A small rover's tail rides on a ball caster that hangs 13.8 mm below the deck. Other spacers fill 4.8 mm of that drop. Two equal pieces, stacked, must fill the remaining 9 mm or so.

- The deck's tail is 19.5 mm wide and ends 6.5 mm behind the line of the caster's screws.
- Two 2-56 screws (2.18 mm) pass through the stack, 13.5 mm apart across the rover. They thread into brass inserts pressed into the deck, which sets their position.
- The stack carries up to 11 N, straight down, when somebody leans on the rover.
- A millimetre of error in height only tilts the rover by about half a degree.
- Dry classrooms; 10,000 pieces a year, two per rover.

Half of 9 mm is 4.5 mm, a stock plywood thickness, so each piece is one layer of sheet and needs only its outline and two holes from the laser. Sheet tolerance moves the height by up to 0.7 mm, which is less than half a degree of tilt.

The block is as wide as the tail, 19.5 mm. It is 13 mm long, 6.5 mm either side of the screw line, so it finishes flush with the tail's end. Being symmetrical, it fits any way round. The corners have a 1 mm radius.

The holes are 3.2 mm, as in the deck above. That is loose on a 2.18 mm screw, but the deck holds the screws in place. It leaves 1.4 mm of wood outside each hole. The 11 N spreads over some 150 mm² even at the caster's flange, so strength does not decide anything.

The model, in build123d:

```python
"""Caster block."""

from build123d import *

PLY = 4.5  # sanded birch plywood
HOLE_4 = 3.2
TAIL_W = 19.5
TAIL_R = 1
CASTER_HOLES = 13.5
BLOCK_L = 13

with BuildPart() as block:
    with BuildSketch():
        RectangleRounded(TAIL_W, BLOCK_L, TAIL_R)
    extrude(amount=PLY)
    with GridLocations(CASTER_HOLES, 0, 2, 1):
        Hole(HOLE_4 / 2)

result = block.part
```
